- A small skin panel is needed low on the starboard bow of a submersible, between the window's rubber collar and the belly cover.
- Position from the dome's centre (x forward, y to port, z up, mm): x from −240 to −790, y from −362 to −640.
- The outer face passes through z = −976 and −822 at the front corners, and −1,044 and −950 at the rear ones, inner corner first. It curves smoothly between them.
- Front edge: bonded to the collar. The outer and rear edges meet neighbouring panels with a 1 mm seam. The inner edge meets no panel: aft of x = −560 it runs beside an aluminium web, whose outer face is at y = −361.88.
- The chin, a tray held by four M8 screws from below, is fitted after the panel and covers it from the inner edge out to y = −480.
- Two rubber spacers on the rib at x = −690, at y of about −440 and −580, take M6 screws.
- It floods behind; the load is spray, wash and handling.
- Yearly need: three.

The surface is shallow and curves both ways, so folded sheet won't follow it. One heated ASA sheet over a routed tool does, and that tool is all the tooling three pieces a year can bear. The pull is straight down, and nothing on the panel undercuts it.

I keep the wall at 6 mm. The bonded front edge and two screws leave the rear corners free, and a thin sheet would flutter there. Both holes are 6.6 mm and countersunk square to the local surface, so the heads lie flush.

Trimming takes 0.5 mm off each side of the nominal lines, which gives a piece 549 by 277 mm in plan, its half of each seam, and 0.5 mm of air beside the web. Removing it means taking off the chin, which covers the inner screw, and then cutting the bond at the collar as well as taking out the screws.

The part in build123d (millimetres):

```python
"""Throat starboard."""

import math
from collections import namedtuple
from functools import cache
from itertools import product as every
from build123d import *

PORT, STARBOARD, UPPER, LOWER = 1, -1, 1, -1
SIDES, HALVES = (PORT, STARBOARD), (UPPER, LOWER)
Z = Vector(0, 0, 1)
SKIN = 6
SEAM = 1
COLLAR_X = -240
CHEEK_X = -790
THROAT_Y = 640
SPLIT_Z = 10
STATIONS, STRIPS = range(-135, -4560, -70), 40
BEAM_X, HALF_BEAM, BELT_RADII, BELT_ARCS = -1800, 1545, (2760, 4800), (-820, -3450)
BELT = [(-135, 1035), (-260, 1095), (-540, 1235), (-820, 1365), (-1300, 1500), (-3000, 1393), (-3450, 1252), (-3750, 1120), (-3950, 965), (-4150, 745), (-4300, 610), (-4600, 490)]
SECTIONS = {
    UPPER: [(-135, 1045, 370, 740, 840, 965, 520, 85), (-260, 1045, 375, 745, 845, 980, 520, 85), (-820, 1050, 420, 880, 860, 900, 400, 85),
            (-1300, 1050, 430, 880, 900, 930, 380, 105), (-2000, 985, 420, 850, 860, 830, 280, 128), (-3000, 810, 380, 780, 690, 720, 220, 90),
            (-3700, 590, 330, 600, 480, 560, 90, 35), (-4150, 370, 280, 450, 330, 440, 90, 25), (-4600, 160, 230, 340, 160, 380, 90, 25)],
    LOWER: [(-135, -1045, 370, 740, -840, 965, -540, -115), (-260, -1045, 375, 745, -845, 980, -540, -115), (-820, -1065, 600, 880, -1000, 880, -480, -100),
            (-1300, -1050, 700, 930, -1080, 900, -480, -55), (-2000, -1010, 720, 950, -1060, 850, -440, -25), (-3000, -945, 700, 760, -1060, 480, -300, -60),
            (-3700, -895, 620, 560, -1000, 350, -250, -150), (-4150, -850, 490, 450, -930, 390, -330, -200), (-4600, -805, 370, 360, -850, 370, -400, -210)]}
BELT_LEDGE, BELT_CHAMFER, BELT_DRAFT = 70, 50, 2.6
RIDGES = {UPPER: [(-135, 0), (-1500, 0), (-2000, 10), (-2500, 35), (-3000, 65), (-3500, 105), (-3680, 110), (-3850, 45), (-4020, 0), (-4600, 0)],
          LOWER: [(-135, 0), (-1400, 0), (-1900, 12), (-2500, 40), (-3000, 95), (-3500, 205), (-3680, 215), (-3850, 90), (-4020, 0), (-4600, 0)]}
RIDGE_WIDTH = 135
POD_Y = 820
PLATE = 15.88
RIBS = (-690, -848.74, -1620, -2300, -2950, -3650, -4400)
WEB_Y = 346
KEEL_Y = WEB_Y + PLATE
MOUNT_H = 20
MOUNT_THREAD = (6, 16.5)
MOUNT_SQUEEZE = 0.5
MOUNTS = {UPPER: [(6, 12, 18, 24, 31, 34), (6, 12, 22, 33), (4, 8, 12, 18, 24, 30, 35), (3, 9, 12, 18, 24, 30, 35), (6, 12, 19, 26, 34), (6, 13, 21, 27, 37), (8, 22, 32, 37)],
          LOWER: [(9, 13, 18, 22, 26, 31, 34), (4, 9, 14, 21, 27, 33), (3, 8, 14, 23, 28, 32, 35), (3, 8, 13, 21, 26, 31, 35), (3, 8, 14, 23, 30, 35), (4, 14, 24, 30, 37), (6, 22, 36)]}
DECK_BEAMS = (-1760, -1960, -2040)
BEAM_MOUNTS = (2, 8)
Bore = namedtuple("Bore", "at along d depth kind sink", defaults=("plain", 0))  # kind: plain, faced (flat-bottomed), tapped or reamed
PITCH = {3: 0.5, 4: 0.7, 5: 0.8, 6: 1, 8: 1.25, 10: 1.5, 12: 1.75, 16: 2, 18: 1, 30: 2}  # M18 and M30 are fine threads
CLEAR = {3: 3.4, 4: 4.5, 5: 5.5, 6: 6.6, 8: 9, 10: 11, 12: 13.5, 16: 17.5}
FAR, POINT = 6000, 0.6  # POINT: the slope of a 118 degree drill point


def noted(builder, **notes):
    """The finished piece, with the sketches and lists that the workshop needs to make it."""
    piece = builder.part
    piece.notes = notes
    return piece


def facing(at, along):
    """The place whose z axis points along the given way."""
    return Plane(origin=at, z_dir=along).location


def outline(points, plane=Plane.XY):
    """A face through points (u, v); a third number rounds that corner."""
    face = Face(Wire.make_polygon([p[:2] for p in points]))
    for u, v, radius in [p for p in points if len(p) > 2]:
        face = face.fillet_2d(radius, [min(face.vertices(), key=lambda corner: math.dist((corner.X, corner.Y), (u, v)))])
    return plane * (face if face.normal_at().Z > 0 else -face)


def chamfered(points):
    """The points (r, z) of a profile; a third number breaks that corner."""
    result = []
    for before, point, after in zip(points[-1:] + points, points, points[1:] + points[:1]):
        result += [bezier([point, other], point[2] / math.dist(point[:2], other[:2])) for other in (before, after)] if len(point) > 2 else [point]
    return result


def spun(profile, arc=360):
    """The solid of a profile (r, z) turned about z."""
    return Solid.revolve(outline(chamfered(profile), Plane.XZ), arc, Axis.Z)


def ruled(rows):
    """The solid through closed rows of points."""
    return Solid.make_loft([Wire.make_polygon(row) for row in rows], ruled=True)


def block(xs, ys, zs):
    return Solid.make_box(*(abs(b - a) for a, b in (xs, ys, zs)), Plane((min(xs), min(ys), min(zs))))


def drill(bores):
    """Takes the bores out of the piece that is being built. A thread is drawn at its major diameter, and its core hole runs three pitches on."""
    tools = []
    for bore in bores:
        r, depth, lead = bore.d / 2, bore.depth, 1 if bore.sink else 2
        wall = [(bore.sink / 2 + lead, -lead), (r, bore.sink / 2 - r)] if bore.sink else [(r, -lead)]
        if bore.kind == "tapped":
            wall += [(r, depth), (r - PITCH[bore.d] / 2, depth)]
            r, depth = r - PITCH[bore.d] / 2, depth + 3 * PITCH[bore.d]
        tools.append(facing(bore.at, bore.along) * spun([(0, -lead), *wall, (r, depth), (0, depth + POINT * r * (bore.kind != "faced"))]))
    if tools:
        add(tools, mode=Mode.SUBTRACT)


def between(rows, x):
    """The values at x on smooth curves through the rows that never overshoot them."""
    rows = sorted(rows)
    k = max(0, min(len(rows) - 2, sum(row[0] <= x for row in rows) - 1))

    def slope(i, c):
        p, q = [(rows[j + 1][c] - rows[j][c]) / (rows[j + 1][0] - rows[j][0]) for j in (max(i - 1, 0), min(i, len(rows) - 2))]
        return 2 * p * q / (p + q) if p * q > 0 else 0

    a, b = rows[k], rows[k + 1]
    h = b[0] - a[0]
    t = (x - a[0]) / h
    return [(1 + 2 * t) * (1 - t) ** 2 * a[c] + t * (1 - t) ** 2 * h * slope(k, c) + t * t * (3 - 2 * t) * b[c] + t * t * (t - 1) * h * slope(k + 1, c) for c in range(1, len(a))]


def bezier(points, t):
    while len(points) > 1:
        points = [(a[0] + (b[0] - a[0]) * t, a[1] + (b[1] - a[1]) * t) for a, b in zip(points, points[1:])]
    return points[0]


def steps(first, last, count):
    return [first + (last - first) * k / count for k in range(count + 1)]


def belt_width(x):
    if BELT_ARCS[1] <= x <= BELT_ARCS[0]:
        radius = BELT_RADII[1 if x < BEAM_X else 0]
        return HALF_BEAM - radius + math.sqrt(radius ** 2 - (x - BEAM_X) ** 2)
    return between(BELT, x)[0]


@cache
def quarter(x, half):
    """The skin's section (y, z) from the centre line to just past the split in the belt."""
    width, (crown, y1, y2, z2, y3, z3, edge), (ridge,) = belt_width(x), between(SECTIONS[half], x), between(RIDGES[half], x)
    ledge = min(BELT_LEDGE, 20 + (belt_width(max(x, BEAM_X)) - BELT[0][1]) / 4)
    flank = [bezier([(0, crown), (y1, crown), (y2, z2), (y3, z3), (width - ledge, edge + half * BELT_CHAMFER)], t) for t in steps(0, 1, STRIPS)]
    flank = [(y, z + half * ridge * math.exp(-((y - POD_Y) / RIDGE_WIDTH) ** 2)) for y, z in flank]
    lean = math.tan(math.radians(BELT_DRAFT))
    face = width - abs(edge - SPLIT_Z) * lean
    belt = [bezier([flank[-1], (face - 27 * lean, edge + half * 27), (face + 10 * lean, edge - half * 10)], 1 - t ** 1.15) for t in steps(1, 0, 9)[1:]]
    return flank + belt + [(width + 30 * lean, SPLIT_Z - half * 30)]


def offset_rows(rows, depth, outward):
    """Rows of points on a surface, moved in by depth. The first and the last row stay in their planes."""
    def strip_normal(i, j):
        return (rows[i + 1][j + 1] - rows[i][j]).cross(rows[i + 1][j] - rows[i][j + 1]).normalized()

    normals = {(i, j): strip_normal(i, j) for i in range(len(rows) - 1) for j in range(len(rows[0]) - 1)}
    sign = math.copysign(1, sum(n.dot(outward) for n in normals.values()))

    def moved(i, j):
        near = [normals[key] for key in every((i - 1, i), (j - 1, j)) if key in normals]
        mean = sum(near, Vector()) / len(near)
        if i in (0, len(rows) - 1):
            mean = Vector(0, mean.Y, mean.Z)
        return rows[i][j] - mean * (sign * depth / mean.length ** 2)

    return [[moved(i, j) for j in range(len(row))] for i, row in enumerate(rows)]


def skin_rows(xs, ys, half):
    """Points on the skin that cover the given x and y with a margin; half 0 runs over the belt from below."""
    stations = [x for x in STATIONS if min(xs) - 105 < x < max(xs) + 105] if max(xs) < COLLAR_X - 70 else [x for x in STATIONS if min(xs) - 105 < x]
    if half == 0:
        sections = [quarter(x, LOWER)[:-1] + [(belt_width(x), SPLIT_Z)] + quarter(x, UPPER)[-2::-1] for x in stations]
    else:
        sections = [[(-y, z) for y, z in quarter(x, half)[:0:-1]] + quarter(x, half) for x in stations]
    inside = [j for j in range(len(sections[0])) if any(min(ys) - 15 < section[j][0] < max(ys) + 15 for section in sections)]
    return [[Vector(x, *point) for point in section[max(inside[0] - 1, 0):inside[-1] + 2]] for x, section in zip(stations, sections)]


def on_skin(x, strip, half):
    """A point on the port skin and the outward normal there; strip counts from the centre line."""
    aft = next(s for s in STATIONS if s <= x)
    fore, j = aft - STATIONS.step, int(strip)
    a, b, c, d = [Vector(s, *quarter(s, half)[k]) for s in (aft, fore) for k in (j, j + 1)]
    t, u = (x - aft) / (fore - aft), strip - j
    inner, outer = a + (c - a) * t, b + (d - b) * t
    return inner + (outer - inner) * u, (c - a + (d - b - c + a) * u).cross(outer - inner).normalized() * half


def mount_place(x, strip, half):
    """Foot and axis of a skin mount that stands on the rib at x."""
    rise = SKIN + MOUNT_H - MOUNT_SQUEEZE
    point, normal = on_skin(x, strip + 0.5, half)
    for _ in range(3):
        point, normal = on_skin(x + normal.X * (rise + sum(MOUNT_THREAD) / 2), strip + 0.5, half)
    return point - normal * rise, normal


def to_side(point, side):
    return Vector(point.X, side * point.Y, point.Z)


Mount = namedtuple("Mount", "rib half foot axis head")
SKIN_MOUNTS = [Mount(x, half, to_side(foot, side), to_side(axis, side), to_side(foot + axis * (SKIN + MOUNT_H - MOUNT_SQUEEZE), side))
               for half in HALVES for x, strips in [*zip(RIBS, MOUNTS[half]), *((x, BEAM_MOUNTS) for x in DECK_BEAMS if half == UPPER)]
               for strip in strips for foot, axis in [mount_place(x, strip, half)] for side in SIDES]


def covers(face, point, pull):
    return face.is_inside(point - pull * point.dot(pull))


def panel(rows, pull, xs, ys, zs=(-FAR, FAR), waste=(), bores=(), wall=SKIN):
    """A formed shell, trimmed square to xs, ys and zs, with the waste routed out and a countersunk hole over each mount."""
    inner, waste = offset_rows(rows, wall, pull), list(waste)
    xs, ys, zs = [(min(pair) + SEAM / 2, max(pair) - SEAM / 2) for pair in (xs, ys, zs)]
    mounts = [m for m in SKIN_MOUNTS if all(low < v < high for v, (low, high) in zip(m.head, (xs, ys, zs))) and not any(covers(face, m.head, pull) for face in waste)]
    bores = [Bore(m.head, -m.axis, CLEAR[6], wall + 3, sink=13.6) for m in mounts] + list(bores)
    with BuildPart() as part:
        add(ruled([a + b[::-1] for a, b in zip(rows, inner)]), clean=False)
        add(block(xs, ys, zs), mode=Mode.INTERSECT, clean=False)
        for face in waste:
            extrude(face, FAR, dir=pull, mode=Mode.SUBTRACT, clean=False)
        drill(bores)
    return noted(part, rows=rows, wall=wall, pull=pull, waste=waste, bores=bores)


def top_panel(xs, ys, half, rim=SPLIT_Z, **cuts):
    """A panel that is drawn from above or from below."""
    return panel(skin_rows(xs, ys, half), Z * half, xs, ys, (rim, half * FAR), **cuts)


@cache
def make_throat_port():
    return top_panel((COLLAR_X, CHEEK_X), (KEEL_Y, THROAT_Y), LOWER)


piece = make_throat_port()

def flip(thing):
    if isinstance(thing, Vector):
        return Vector(thing.X, -thing.Y, thing.Z)
    if isinstance(thing, Bore):
        return thing._replace(at=flip(Vector(thing.at)), along=flip(Vector(thing.along)))
    if isinstance(thing, list):
        return [flip(one) for one in thing]
    return thing.mirror(Plane.XZ) if isinstance(thing, (Face, Solid, Compound)) else thing

with BuildPart() as part:
    add(piece.mirror(Plane.XZ), clean=False)

result = noted(part, **{key: flip(value) for key, value in piece.notes.items()})
```
